The idler of a rubber track rides on a sliding steel bar, 30 mm wide. An M16 rod above the bar moves it, and I need the piece that ties rod to bar. Taking the rod's axis as zero, the bar's top face is 38 mm below. The rod must be fixed in your piece without turning; a thin M16 nut jams it from the side away from the idler. Bar and piece travel 50 mm together between two frame plates 30.4 mm apart, which rise to 20 mm below the rod's axis. The rod's thrust toward the idler reaches 5 kN when the drive pulls its hardest. Wet, gritty surroundings; 400 a year.

Thrust 38 mm above the bar gives 5 kN x 38 mm = 190 N m at the foot. The frame plates limit the width, so I match the bar at 30 mm and put the strength into thickness: 15 mm gives 169 MPa in S235, which yields at 235. That is the tightest section, and it sets the gauge.

The foot is welded to the bar across its front and back faces only, since a bead on the flanks would foul the plates. An M16 thread goes right through the 15 mm, so the rod screws in and the thin nut jams it. 18 mm of metal stands above the axis, and the top corners are rounded to 8. Laser cutting gives the outline from plate; the thread is drilled and tapped afterwards.

The part in CadQuery (millimetres):

```python
"""Slide lug, drawn lying flat: y is up from the rod's axis, z runs along the rod."""

import cadquery as cq

CARCASS_T, LUG_H = 18, 12
WHEEL_D = 120
AXLE_Z = CARCASS_T + LUG_H + WHEEL_D / 2
SLIDE_W = 30
SLIDE_H = 40
BLOCK_T = 15  # the lug's thickness, along the rod
TENSION_Z = 148
TENSION_RIM = 18
LUG_DOWN = TENSION_Z - AXLE_Z - SLIDE_H / 2


def eye_plate(width, down):
    """An upright plate with the tension rod's axis at its origin."""
    return (
        cq.Sketch()
        .push([(0, (TENSION_RIM - down) / 2)])
        .rect(width, down + TENSION_RIM)
        .reset()
        .vertices(">Y")
        .fillet(8)
        .reset()
    )


lug = (
    cq.Workplane("XY")
    .placeSketch(eye_plate(SLIDE_W, LUG_DOWN))
    .extrude(BLOCK_T)
    .faces(">Z")
    .workplane(origin=(0, 0, 0))
    .hole(16)  # M16
)

result = lug
```
